The post carries a towed hull below a carriage and slides up and down with it, so every gram counts. One a year, in spray.

Datum is the lower end, where an aluminium foot is welded on. Rollers bear on all four sides, on faces 40 mm apart across and 80 mm apart fore and aft, in two tiers 900 mm apart. At the lowest position the tiers touch at 441 and 1,341 mm. A cap plugs the top, held by an M6 cross bolt 12 mm below the end. It also ends a fall: at the lowest position it rests on the hard stops of two shock absorbers, 39 mm above the upper tier. They take up to 105 J over a stroke of 25 mm.

Other neighbours:
- an air union, 15 mm round, crossing fore and aft at 56 mm;
- a brake on the rear face, with M6 bolts from the front at 722 and 826 mm, in 10 mm sleeves;
- a wire bracket on the left face, 20 mm ahead of centre, on M5 rivet nuts at 748 and 768 mm.

Load: 200 N in any horizontal direction, 264 mm below the datum, plus moments of up to 150 N m fore and aft and 30 N m sideways.

The rollers fix the outside at 40 × 80 mm and the shock absorbers fix the length, which leaves wall and material. At the lowest position the load hangs 705 mm below the lower tier, which gives 141 N m. With the other moments added, a 3 mm wall sees 21 MPa fore and aft and 19 MPa sideways. Aluminium 6061 is ample and weighs 2.5 kg; steel of the same section would weigh over 7 kg, and all of it would heave.

I saw the post from drawn tube, whose flat faces serve as roller tracks. At 1,380 mm it reaches 39 mm past the upper rollers' last contact, where the cap meets the absorbers' stops; that is enough for the cap and its bolt. A fall of 105 J, stopped in 25 mm, puts 4.2 kN on average through that bolt. It bears on two 3 mm walls with 117 MPa, and even a peak of twice that stays below the 276 MPa at which 6061-T6 yields.

The brake's bolts would crush a hollow section. Their front holes are therefore 10.1 mm, to let the sleeves in, and the rear ones 6.6 mm, so that the sleeves stop against the inside of the rear wall. The union's 15.1 mm hole goes through both walls, near the foot where the rollers never reach. There is also one small spare hole in the front.

CAD program (CadQuery, mm):

```python
"""Post."""

import cadquery as cq

SIDES = (-1, 1)
CLEAR = {3: 3.4, 4: 4.5, 5: 5.5, 6: 6.6, 8: 9}
RIVET_NUTS = {4: (6, 10), 5: (7, 12), 6: (9, 14)}  # hole and length, for a wall of 3
ABSORBER_STROKE = 25
POST_Y = 120  # the heave and yaw axis
HEAVE_DOWN, HEAVE_UP = 140, 160  # free travel
HEAVE_END = HEAVE_DOWN + ABSORBER_STROKE
TOWER_Z = 760
TOWER_H = 960
TOWER_TOP = TOWER_Z + TOWER_H
POST_W, POST_L, POST_WALL = 40, 80, 3
GUIDE_T = 10
BUFFER_H = 20
ABSORBER_UP = 65
POST_Z = TOWER_Z - BUFFER_H - HEAVE_UP
POST_TOP = TOWER_TOP + GUIDE_T + ABSORBER_UP + HEAVE_END
CAP_BOLT = 12
UNION_D = 15
UNION_Z = 636
SPARE_SCREW = (6, 1318)  # x and z, on the post's front
BRAKE_Z = 1354
BRAKE_BOLTS = 104
POST_SLEEVE_D = 10
WIRE_BLOCK_H = 40
WIRE_BLOCK_Y = 100
WIRE_BLOCK_Z = 1318
WIRE_BLOCK_SCREWS = 20

front = cq.Workplane("XZ", origin=(0, -POST_L / 2, 0))
back = cq.Workplane("XZ", origin=(0, POST_L / 2, 0))
side = cq.Workplane("YZ", origin=(-POST_W / 2, 0, 0))

brake_bolts = [(0, BRAKE_Z + s * BRAKE_BOLTS / 2 - POST_Z) for s in SIDES]
wire_block_screws = [
    (WIRE_BLOCK_Y - POST_Y, WIRE_BLOCK_Z + (WIRE_BLOCK_H + s * WIRE_BLOCK_SCREWS) / 2 - POST_Z)
    for s in SIDES
]

post = (
    cq.Workplane("XY")
    .rect(POST_W, POST_L)
    .rect(POST_W - 2 * POST_WALL, POST_L - 2 * POST_WALL)
    .extrude(POST_TOP - POST_Z)
    .cut(front.center(0, UNION_Z - POST_Z).circle((UNION_D + 0.1) / 2).extrude(-POST_L))
    .cut(front.pushPoints(brake_bolts).circle((POST_SLEEVE_D + 0.1) / 2).extrude(-POST_WALL))
    .cut(back.pushPoints(brake_bolts).circle(CLEAR[6] / 2).extrude(POST_WALL))
    .cut(side.pushPoints(wire_block_screws).circle(RIVET_NUTS[5][0] / 2).extrude(POST_WALL))
    .cut(front.center(0, POST_TOP - CAP_BOLT - POST_Z).circle(CLEAR[6] / 2).extrude(-POST_L))
    .cut(front.center(SPARE_SCREW[0], SPARE_SCREW[1] - POST_Z).circle(4 / 2).extrude(-POST_WALL))
)

result = post
```
